Gas and cooling water both enter or leave a plasma block through this part. Heights h run from the joint with that block, x and z from the gas axis: at h = 31.5 mm comes a KF40 flange on a bare 75 mm face, with a 41.2 x 2.5 mm recess and six M5 screws on a 62 mm circle. The recess floor has two 2.5 mm peg holes, 4 mm deep, at x = ±16. The side at z = -49.5 has two M6 threads at h = 16.5, x = -13 and 32, which blanking screws close. The block below offers a 25 mm gas bore, four 7 mm water holes at (x, z) = (±13, ±22) and M4 threads at x = -25.5, -0.2, 19.2 and 44.5, z = ±43, and its edge lies at x = -32. Water at 6.9 bar enters or leaves at both x ends through R1/4 fittings, in pairs 44 mm apart to suit the tube bends, and cover plates are screwed on there with M4 at h = 23, z = ±37.5. NF3 and fluorine pass at 1 to 10 mbar; 800 a year.

Water and vacuum share one joint, so the layout keeps them apart. I mill the block from 6061-T6, 96 x 99 x 31 mm, and hard anodise it with the 75 mm face, the seal lands, the threads and the seats under the screw heads masked, so that the screws earth the block.

- **Port:** the 75 mm ring stands 0.5 mm proud, so the flange bears only there.
- **Water:** 7 mm passages run in from the Rp1/4 threads at h = 16.5 and meet 8 mm holes drilled 19 mm up from the joint. About 2.5 mm of metal remains under the nearest M5 thread.
- **Seals:** a groove 1.55 mm deep squeezes a 2 mm gas O-ring by 22%. Seats 12 mm wide and 1.15 mm deep squeeze 1.5 mm water rings by 23%.
- **Weep:** a 1 mm groove on a 36 mm circle lies between gas and water seals. It runs out to x = -36, past the lower block's edge, so a leak shows outside.
- **Screws:** eight counterbored holes take M4 cap screws.

The model, in CadQuery:

```python
"""Port block. The gas axis is y, and the joint lies at y = -96: h = -96 - y."""

from math import cos, radians, sin, tan
import cadquery as cq

BOTH = (-1, 1)
PIPE = 13.16
PIPE_DEPTH = 14.5
PITCH = {4: 0.7, 5: 0.8, 6: 1.0, PIPE: 1.337}
TAP_DRILL = {4: 3.3, 5: 4.2, 6: 5, PIPE: 11.5}
CLEAR = {4: 4.5}
POINT = tan(radians(20)) / 2  # length of a drill's point, in diameters
PORT_OFFSET = 9.5
BLOCK_L, BLOCK_W, BLOCK_TOP, BLOCK_SEAT, BLOCK_R, BLOCK_BREAK = 96, 99, 127, 96, 1, 0.5
SIDE = BLOCK_W / 2
BLOCK_END = {s: PORT_OFFSET + s * BLOCK_L / 2 for s in BOTH}
KF_FACE, KF_RING, KF_RECESS, KF_DEPTH, KF_CIRCLE, KF_TAP = 127.5, 75, 41.2, 2.5, 62, 8.5  # KF40 port
KF_HOLES = [(KF_CIRCLE / 2 * cos(radians(a)), KF_CIRCLE / 2 * sin(radians(a))) for a in range(0, 360, 60)]
PEG_HOLES, PEG_D, PEG_DEPTH = [(s * 16, 0) for s in BOTH], 2.5, 4
BLOCK_SCREWS = [(PORT_OFFSET + x, s * 43) for x in (-35, -9.7, 9.7, 35) for s in BOTH]
BLOCK_BORE_D, BLOCK_BORE_DEPTH = 8.5, 4.5
SIDE_HOLES = [(s * 22.5, 0) for s in BOTH]
TAP = 9.5  # depth of the small blind threads
TUBE_R = 22
WATER_Y = 112.5
WATER_PORTS = [(-WATER_Y, t * TUBE_R) for t in BOTH]
FLANK_TAP = 8.5
FLANK_SCREWS = [(-119, t * 37.5) for t in BOTH]
WATER_D = 7
TURN_D = 8
WATER_X = 13
WATER_HOLES = [(s * WATER_X, t * TUBE_R) for s in BOTH for t in BOTH]
TRANSFER_DEPTH = WATER_Y - BLOCK_SEAT + 2.5  # leaves a wall under the KF40 port's screws
PORT_GROOVE = (28, 33.2, 1.55)
WATER_GROOVE = (12, 1.15)
WEEP_D, WEEP_W, WEEP_DEPTH, WEEP_OUT = 36, 1, 0.5, -36  # parts water seals from gas seal, and opens past the lower block's edge for drips and helium
CHANNEL_D = 25


def passage(work, points, d, depth):
    """A drilled passage, with the drill's point."""
    tool = (
        cq.Workplane("XZ")
        .polyline([(0, 0), (0, -depth - POINT * d), (d / 2, -depth), (d / 2, 0)])
        .close()
        .revolve(360, (0, 0), (0, 1))
        .val()
    )
    return work.pushPoints(points).cutEach(lambda loc: tool.moved(loc), True)


def tap(work, points, size, depth):
    return (
        work.pushPoints(points)
        .hole(TAP_DRILL[size], depth + 1.5 * PITCH[size])
        .pushPoints(points)
        .hole(size, depth)
    )


def groove(work, inside, outside, depth):
    return work.pushPoints([(0, 0)]).circle(outside / 2).circle(inside / 2).cutBlind(-depth)


kf_face = cq.Workplane("XZ", origin=(0, -KF_FACE, 0))
recess = cq.Workplane("XZ", origin=(0, KF_DEPTH - KF_FACE, 0))
top = cq.Workplane("XZ", origin=(0, -BLOCK_TOP, 0))
seat = cq.Workplane(cq.Plane(origin=(0, -BLOCK_SEAT, 0), xDir=(1, 0, 0), normal=(0, 1, 0)))
side = cq.Workplane(cq.Plane(origin=(PORT_OFFSET, -112.5, -SIDE), xDir=(1, 0, 0), normal=(0, 0, -1)))

body = (
    cq.Workplane("XZ", origin=(PORT_OFFSET, -BLOCK_SEAT, 0))
    .rect(BLOCK_L, BLOCK_W)
    .extrude(BLOCK_TOP - BLOCK_SEAT)
    .edges("|Y")
    .fillet(BLOCK_R)
    .faces("<Y")
    .edges()
    .chamfer(BLOCK_BREAK)
)
body = (
    body.copyWorkplane(kf_face)
    .circle(KF_RING / 2)
    .extrude(BLOCK_TOP - KF_FACE)
    .pushPoints([(0, 0)])
    .cboreHole(CHANNEL_D, KF_RECESS, KF_DEPTH)
)
body = tap(body.copyWorkplane(kf_face), KF_HOLES, 5, KF_TAP)
body = body.copyWorkplane(recess).pushPoints(PEG_HOLES).hole(PEG_D, PEG_DEPTH)
body = (
    body.copyWorkplane(top)
    .pushPoints(BLOCK_SCREWS)
    .cboreHole(CLEAR[4], BLOCK_BORE_D, BLOCK_BORE_DEPTH)
)

body = groove(body.copyWorkplane(seat), *PORT_GROOVE)
body = groove(body, WEEP_D - WEEP_W, WEEP_D + WEEP_W, WEEP_DEPTH)
body = (
    body.copyWorkplane(seat)
    .moveTo(-WEEP_D / 2, -WEEP_W / 2)
    .lineTo(WEEP_OUT, -WEEP_W / 2)
    .threePointArc((WEEP_OUT - WEEP_W / 2, 0), (WEEP_OUT, WEEP_W / 2))
    .lineTo(-WEEP_D / 2, WEEP_W / 2)
    .close()
    .cutBlind(-WEEP_DEPTH)
)
body = body.copyWorkplane(seat).pushPoints(WATER_HOLES).hole(*WATER_GROOVE)
body = passage(body, WATER_HOLES, TURN_D, TRANSFER_DEPTH)

for s, x in BLOCK_END.items():
    end = cq.Workplane(cq.Plane(origin=(x, 0, 0), xDir=(0, 1, 0), normal=(s, 0, 0)))
    body = passage(body.copyWorkplane(end), WATER_PORTS, WATER_D, abs(x) - WATER_X)
    body = tap(body, WATER_PORTS, PIPE, PIPE_DEPTH)
    body = tap(body, FLANK_SCREWS, 4, FLANK_TAP)

body = tap(body.copyWorkplane(side), SIDE_HOLES, 6, TAP)

result = body
```
